This panel closes an opening in the left wall of a battery module. It carries the breaker and four power sockets, and service staff draw it out sideways with all of them attached. Rain can reach its outer face; the joint must meet IP65.

Positions in mm: y back from the module's middle, z up from the floor.

- Wall opening: y = -20 to 80, z = 175 to 443. Spacers 7 across keep the panel 2 off the wall, with foam between.
- M4 threads in the wall: y = -27 and 87 at z = 168, 262, 356 and 450; y = 30 at z = 168 and 450.
- Sockets: y = 6 and 54, z = 385 and 425; barrel 18, four M3 screws on a 24 square.
- Breaker nose: 54 wide, 45 high, at y = 30, z = 235. Its weather hood takes four M3 screws on a 72 square.
- Breaker bracket and socket cover stand on the inner face.
- Free wall: y = -45 to 105, z = 135 to 485.
- 10,000 a year.

A flat plate is enough here, since everything it carries is screwed or studded on. I pierce and blank it in one stroke from 1.5 mm DC01. Studs for the bracket and the socket cover can be welded to that steel, and powder coat then protects it from the rain.

The plate is 128 x 296 mm, which laps the wall by 14 mm on every side of the opening. The screws run down the middle of that lap, so each 7 mm spacer still has 3.5 mm of foam on either side. Ten 4.5 mm holes stand no more than 94 mm apart, to keep the thin edge down on the foam.

The breaker's window is 55 x 46 mm, 0.5 mm clear of the nose all round, and the socket holes are 18.5 mm for 18 mm barrels. The sockets and the hood together need twenty M3 screws. Their 4.2 mm holes take press nuts with closed ends, because an open thread would let water through the panel.

The model, in OpenSCAD:

```openscad
// Connector panel. It comes off outward with the breaker, the power sockets and their bars.
// Drawn flat: X is the module's y, and Y is its z. The outer face lies on Z = 0, and +Z points into the case.

$fn = 96;

SHEET = 1.5;  // thickness of the panel
CLEAR_4 = 4.5;
CLINCH_HOLE_3 = 4.2;
// a bolted panel carries the breaker and the power sockets
PANEL_Y = 30;
PANEL_Z = 309;
PANEL_W = 128;
PANEL_H = 296;
PANEL_R = 7;
PANEL_LAP = 14;
PANEL_SCREWS = [
    for (u = [-1, 0, 1], v = [-3, -1, 1, 3])
        if (u != 0 || abs(v) == 3)
            [PANEL_Y + u * (PANEL_W - PANEL_LAP) / 2, PANEL_Z + v * (PANEL_H - PANEL_LAP) / 6]
];
BREAKER_AT = [PANEL_Y, 235];
BREAKER_POLE = 27;
BREAKER_NOSE = 45;
HOOD_SCREWS = [for (x = [-36, 36], y = [-36, 36]) [x, y]];
SOCKET_OFF = 24;
SOCKET_Z = [385, 425];  // angled plugs point down from the lower sockets and up from the upper ones
SOCKETS = [for (s = [-1, 1], z = SOCKET_Z) [PANEL_Y + s * SOCKET_OFF, z]];  // negative pair, positive pair
SOCKET_BARREL = 18;
SOCKET_SCREWS = [for (x = [-12, 12], y = [-12, 12]) [x, y]];

// Round holes, as a 2D cutter.
module holes(places, d) {
    for (p = places)
        translate(p) circle(d = d);
}

function around(centre, places) = [for (p = places) centre + p];

module rounded_rectangle(w, h, r) {
    offset(r = r) square([w - 2 * r, h - 2 * r], center = true);
}

// The connector panel's edge.
module panel_outline() {
    translate([PANEL_Y, PANEL_Z])
        rounded_rectangle(PANEL_W, PANEL_H, PANEL_R);
}

FITTING_SCREWS = concat(
    [for (socket = SOCKETS, p = around(socket, SOCKET_SCREWS)) p],
    around(BREAKER_AT, HOOD_SCREWS)
);

module panel() {
    linear_extrude(height = SHEET)
        difference() {
            panel_outline();
            translate(BREAKER_AT)
                rounded_rectangle(2 * BREAKER_POLE + 1, BREAKER_NOSE + 1, SHEET / 2);
            holes(SOCKETS, SOCKET_BARREL + 0.5);
            holes(FITTING_SCREWS, CLINCH_HOLE_3);
            holes(PANEL_SCREWS, CLEAR_4);
        }
}

panel();
```
